This is the lower half of a small gearbox that turns a drum of watches. It holds the motor, two axles and the output shaft's lower bearing.

Datum: the output axis and the inside floor.

- The cover closes it at height 18.5. The cover's lip is 61.9 × 109.9 mm with 7 mm corners, centred on y = −24. Its four screw bosses, at (±24, 24) and (±24, −72), come down to height 12 and take 2.2 × 9.5 screws from below.
- Bush: 12 mm across, 8 mm long, with a 16 × 2 flange on the floor. It carries about 10 N sideways and 6 N downwards.
- Axle pins: 2 mm, with a 2.25 mm knurl 3 mm long, at (0, −30) and (8.55, −53.5). Their wheels start at heights 7 and 2.4.
- Motor below the floor at (−18, −36): 6 mm boss, M2 screws 17 mm apart on a line at 50°.
- The gearbox hangs from bosses at (±38, ±18), height 18.5, by 2.9 mm screws.
- 40,000 a year.

Every shaft position has to repeat 40,000 times a year, so one moulding sets them all: ABS with 2 mm walls and 1° of draft. The mouth is 62 × 110 mm and leaves the cover's lip 0.05 mm a side, which keeps the two bearings in line.

The bush sits in a 12.1 mm bore, in a boss that reaches 6 mm below the floor. Eight ribs grip it by 0.16 mm. They crush as it goes in, so the scatter of the moulding matters less than in a plain press fit.

The axle pins press into 2.05 mm bores. Posts 5 mm across stand 7 and 2.4 mm high and carry the wheels at their heights. The corner bosses are cored from below, which lets the short screws reach the cover and keeps the walls thin. Lugs 3 mm thick at the mouth take the hanging screws. The motor needs only a 6.1 mm hole and two of 2.2 mm.

CAD program (FreeCAD, mm):

```python
"""Gearbox case."""

import math

import FreeCAD as App
import Part
from FreeCAD import Vector

SCREW_CLEAR = 3.4
DRAFT = 1
SHELL = 2
SEAT_DRAFT = 0.5
PINION_TEETH = 10
WHEEL_TEETH = 90
FINE = 0.5
COARSE = 0.6
BELT_Z = 4.2
PULLEY_H = 3.6
PULLEY_ANGLE = 290
MOTOR_ANGLE = 50
MIDDLE_AT = (0, -COARSE * (PINION_TEETH + WHEEL_TEETH) / 2)
PULLEY_REACH = FINE * (PINION_TEETH + WHEEL_TEETH) / 2
PULLEY_AT = (
    MIDDLE_AT[0] + PULLEY_REACH * math.cos(math.radians(PULLEY_ANGLE)),
    MIDDLE_AT[1] + PULLEY_REACH * math.sin(math.radians(PULLEY_ANGLE)),
)
MOTOR_AT = (-18, -36)
PULLEY_Z = BELT_Z - PULLEY_H / 2
MIDDLE_Z = 7
POST_D = 5
BOX_W, BOX_L, BOX_H, BOX_R = 62, 110, 18.5, 7
BOX_Y = (BOX_W - BOX_L) / 2
BOX_SCREWS = [(i * (BOX_W / 2 - BOX_R), BOX_Y + j * (BOX_L / 2 - BOX_R)) for i in (-1, 1) for j in (-1, 1)]
WELL_H = 12
EAR_D = 10
EAR_T = 3
EARS = [(x, y) for x in (-38, 38) for y in (-18, 18)]
PIN_Z = -0.8
KNURL_D = 2.25
BUSH_D = 12
BUSH_L = 8
BUSH_FLANGE = 16
BUSH_T = 2
SEAT_PLAY, SEAT_GRIP = 0.05, 0.16  # room round a bush between its crush ribs, and the ribs' grip on the diameter
GRIP = 0.2
MOTOR_BOSS = 6
MOTOR_SCREWS = (-8.5, 8.5)
UP = Vector(0, 0, 1)


def post(places, d, start, end, draft=SEAT_DRAFT):
    """Drafted bosses or cored holes, d across where they start."""
    height = abs(end - start)
    way = Vector(0, 0, end - start)
    if not draft:
        return [Part.makeCylinder(d / 2, height, Vector(x, y, start), way) for x, y in places]
    end_r = d / 2 - height * math.tan(math.radians(draft))
    return [Part.makeCone(d / 2, end_r, height, Vector(x, y, start), way) for x, y in places]


def outline(centres, r, z):
    """Wire round two or four corner circles, counterclockwise from the lower right."""
    turn = 2 * math.pi / len(centres)
    arcs = []
    for i, (x, y) in enumerate(centres):
        start = i * turn - math.pi / 2
        arcs.append(Part.ArcOfCircle(Part.Circle(Vector(x, y, z), UP, r), start, start + turn))
    edges = []
    for arc, following in zip(arcs, arcs[1:] + arcs[:1]):
        edges.append(arc.toShape())
        edges.append(Part.LineSegment(arc.EndPoint, following.StartPoint).toShape())
    return Part.Wire(edges)


def drafted(centres, r, start, end):
    """Solid with rounded corners that narrows from start to end."""
    end_r = r - abs(end - start) * math.tan(math.radians(DRAFT))
    return Part.makeLoft([outline(centres, r, start), outline(centres, end_r, end)], True, True)


def round_bottom(shape, r):
    bottom = min(shape.Faces, key=lambda face: face.CenterOfMass.z)
    return shape.makeFillet(r, bottom.Edges)


def bush_seat(z):
    """A close bore that centres the bush, with eight crush ribs that grip it."""
    x = (BUSH_D - SEAT_GRIP) / 2 + 0.5
    corners = [Vector(x + 0.5, 0, z), Vector(x, 0.5, z), Vector(x - 0.5, 0, z), Vector(x, -0.5, z)]
    rib = Part.Face(Part.makePolygon(corners + corners[:1])).extrude(Vector(0, 0, BUSH_L))
    ribs = [rib.rotated(Vector(0, 0, 0), UP, i * 45) for i in range(8)]
    return Part.makeCylinder(BUSH_D / 2 + SEAT_PLAY, BUSH_L, Vector(0, 0, z)).cut(ribs)


box_corners = [BOX_SCREWS[i] for i in (2, 3, 1, 0)]
case = round_bottom(drafted(box_corners, BOX_R + SHELL, BOX_H, -SHELL), 2)
ears = [drafted([(x, y), (-x, y)], EAR_D / 2, BOX_H, BOX_H - EAR_T) for x, y in EARS[2:]]
cavity = round_bottom(drafted(box_corners, BOX_R, BOX_H, 0), 1)
case = case.fuse(ears).cut(post(EARS, SCREW_CLEAR, BOX_H, BOX_H - EAR_T, 0)).cut(cavity)

case = (
    case.fuse(post(BOX_SCREWS, 8, 0, WELL_H, DRAFT))
    .cut(post(BOX_SCREWS, 5.2, -SHELL, WELL_H - SHELL, DRAFT))
    .cut(post(BOX_SCREWS, 2.5, WELL_H - SHELL, WELL_H, 0))
)
for at, height in ((PULLEY_AT, PULLEY_Z), (MIDDLE_AT, MIDDLE_Z)):
    case = case.fuse(post([at], POST_D, 0, height)).cut(post([at], KNURL_D - GRIP, height, PIN_Z, 0))

case = case.fuse(post([(0, 0)], BUSH_FLANGE, -SHELL, BUSH_T - BUSH_L, DRAFT)).cut(bush_seat(-BUSH_L))

motor = Part.makeCompound(
    [Part.makeCylinder(MOTOR_BOSS / 2 + 0.05, SHELL, Vector(0, 0, -SHELL))]
    + [Part.makeCylinder(1.1, SHELL, Vector(x, 0, -SHELL)) for x in MOTOR_SCREWS]
)
motor.Placement = App.Placement(Vector(*MOTOR_AT, 0), App.Rotation(UP, MOTOR_ANGLE))
case = case.cut(motor)

result = case.removeSplitter()
Part.show(result)
```
